The shell of a 1U rack drawer carries and guides the drawer in dry indoor racks; 5,000 are needed a year. Measured in mm from the centre line (x), face of the shut drawer (y, rearwards) and box underside (z), it meets a tray 432.6 wide with its underside at z 2.7 and a rear wall at y 244 that reaches z 37.2, or 41.7 from x 190 to 212 on both sides; a drawer front whose top flange fills z 42.4 to 43.6 back to y 9; a tie strip at z 0 to 1.5, y 9 to 34; latch legs 8.1 across at x ±208.5, z 21.8, which pass through and are then spread to about 9 to hook behind a face at y 6.2; and, in each side, M4 rivet nuts with 6.0 necks at y 21, z 25 and y 74, z 17. With the drawer 180 out, its rear wall pushes up under the top with 225 N, and a knock presses 1,060 N outwards on one side's mouth.

One blank of 1.2 mm DC01 steel, turret-punched, bent and powder-coated, gives top, sides and runners together. The runners are folded in 20 mm at the foot of each side, with their upper faces at z 2.7. Walls 433.6 mm apart leave the tray 0.5 mm a side, or 0.36 mm after powder.

The top's front edge steps down 2 mm, so the drawer's flange lies over it with 0.8 mm between bare faces. Tabs folded in from the sides have 8.3 mm holes for the latch legs, and 1.5 mm relief slots free them from the wall. A lip 5.5 mm high stiffens the top's rear edge; it ends at x 186, clear of the tray's high ends.

The rivet nut holes are 6.0 mm and stay bare. The weak spot is the wall's front corner, which is expected to take a small set under the 1,060 N; that is to be tested.

CAD program (CadQuery, mm):

```python
"""Housing."""

from math import radians, tan
import cadquery as cq

T = 1.2  # housing and front plate
BEND = 2 * T  # outside bend radius
CORNER_R = 2
HEIGHT = 43.6  # 1U, IEC 60297
MID = HEIGHT / 2
WIDTH, DEPTH = 436, 244
TIE_T = 1.5
BASE = TIE_T  # underside of the runners
MOUTH_Y = 4  # front of the sides and of the top's stepped edge
STEP_Y, STEP_DROP = 14.5, 2  # joggle that takes the front plate's top flange
STEP_ANGLE = 19  # shallow, so that its first bend clears the brake's die
NOTCH_Y, CHEEK_H = 15.5, 38.8  # relief between joggle and side
TAB_Y, TAB_L, TAB_H, TAB_HOLE = 5, 15.5, 15.5, 8.3  # latch tabs
RELIEF_W, RELIEF_L = 1.5, 4.5
RUNNER = 20  # width of the runners
LIP_W, LIP_H = 372, 5.5  # stiffening lip at the rear
EAR_SCREWS = [(21, 25), (74, 17)]  # y, z of the rivet nuts
NUT_HOLE = 6
FLANGE = 9
LATCH_X = 208.5


def bent(plane, *corners, t=T):
    """Section of a sheet with square bends from the corners of its outside, taken anticlockwise."""
    points = [cq.Vector(*corner) for corner in corners]
    ways = [(b - a).normalized() for a, b in zip(points, points[1:])]
    bends = list(zip(points[1:], ways, ways[1:]))
    up = cq.Vector(0, 0, 1)

    sheet = plane.moveTo(*corners[0])
    for p, u, v in bends:  # outside
        start = p - u * (2 * t)
        sheet = sheet.lineTo(start.x, start.y).tangentArcPoint(p + v * (2 * t), relative=False)
    sheet = sheet.lineTo(*corners[-1])
    end = points[-1] + up.cross(ways[-1]) * t
    sheet = sheet.lineTo(end.x, end.y)
    for p, u, v in reversed(bends):  # inside
        start = p + v * (2 * t) - u * t
        sheet = sheet.lineTo(start.x, start.y).tangentArcPoint(p - u * (2 * t) + v * t, relative=False)
    end = points[0] + up.cross(ways[0]) * t
    return sheet.lineTo(end.x, end.y).close()


def across(y):
    """Workplane in x and z at depth y; it extrudes toward the front."""
    return cq.Workplane("XZ", origin=(0, y, 0))


x = WIDTH / 2

# runner, side, top
housing = bent(
    across(DEPTH), (x - RUNNER, BASE), (x, BASE), (x, HEIGHT), (0, HEIGHT)
).extrude(DEPTH - MOUTH_Y)

mouth = cq.Workplane("YZ", origin=(0, MOUTH_Y, MID))
side = (
    cq.Workplane("YZ")
    .polyline([(FLANGE, 0), (DEPTH, 0), (DEPTH, HEIGHT), (NOTCH_Y, HEIGHT), (NOTCH_Y, CHEEK_H),
               (MOUTH_Y, CHEEK_H), (MOUTH_Y, BASE + BEND), (FLANGE, BASE + BEND)])
    .close()
    .extrude(x)
    .edges("|X and <Y").edges(">Z").fillet(CORNER_R)
    .cut(mouth.rect(2 * (TAB_Y + BEND - MOUTH_Y), TAB_H).extrude(x))
    .cut(
        mouth.pushPoints([(0, -(TAB_H + RELIEF_W) / 2), (0, (TAB_H + RELIEF_W) / 2)])
        .slot2D(2 * RELIEF_L, RELIEF_W)
        .extrude(x)
    )
)
housing = housing.intersect(side)

# latch tab
tab = (
    bent(cq.Workplane("XY", origin=(0, 0, MID)), (x - TAB_L, TAB_Y), (x, TAB_Y), (x, NOTCH_Y))
    .extrude(TAB_H / 2, both=True)
    .faces("<X").edges("|Y").fillet(CORNER_R)
    .cut(across(TAB_Y).center(LATCH_X, MID).circle(TAB_HOLE / 2).extrude(-T))
)
housing = housing.union(tab)

# joggled front edge
low = HEIGHT - STEP_DROP
step_end = STEP_Y - STEP_DROP / tan(radians(STEP_ANGLE))
mitre = T / 2 * tan(radians(STEP_ANGLE / 2))
length = x - BEND
near = cq.selectors.NearestToPointSelector
joggle = (
    cq.Workplane("YZ")
    .polyline([(NOTCH_Y, HEIGHT), (STEP_Y - mitre, HEIGHT), (step_end - mitre, low), (MOUTH_Y, low),
               (MOUTH_Y, low - T), (step_end + mitre, low - T), (STEP_Y + mitre, HEIGHT - T),
               (NOTCH_Y, HEIGHT - T)])
    .close()
    .extrude(length)
    .edges(near((length / 2, STEP_Y - mitre, HEIGHT)) + near((length / 2, step_end + mitre, low - T)))
    .fillet(BEND)
    .edges(near((length / 2, STEP_Y + mitre, HEIGHT - T)) + near((length / 2, step_end - mitre, low)))
    .fillet(T)
    .edges("|Z and <Y and >X").fillet(CORNER_R)
)
housing = housing.union(joggle)

# rear lip; its reliefs nick the top's edge
rear = cq.Workplane("XY", origin=(0, DEPTH, HEIGHT))
lip = bent(
    cq.Workplane("YZ"), (DEPTH, HEIGHT - LIP_H), (DEPTH, HEIGHT), (DEPTH - BEND - T, HEIGHT)
).extrude(LIP_W / 2)
housing = (
    housing
    .cut(rear.rect(LIP_W, 2 * BEND).extrude(-T))
    .cut(rear.center((LIP_W + RELIEF_W) / 2, 0).slot2D(2 * RELIEF_L, RELIEF_W, 90).extrude(-T))
    .union(lip)
)

# rivet nut holes
nut_holes = (
    cq.Workplane("YZ", origin=(x, 0, 0))
    .pushPoints(EAR_SCREWS)
    .circle(NUT_HOLE / 2)
    .extrude(-T)
)
housing = housing.cut(nut_holes).mirror("YZ", union=True)

result = housing
```
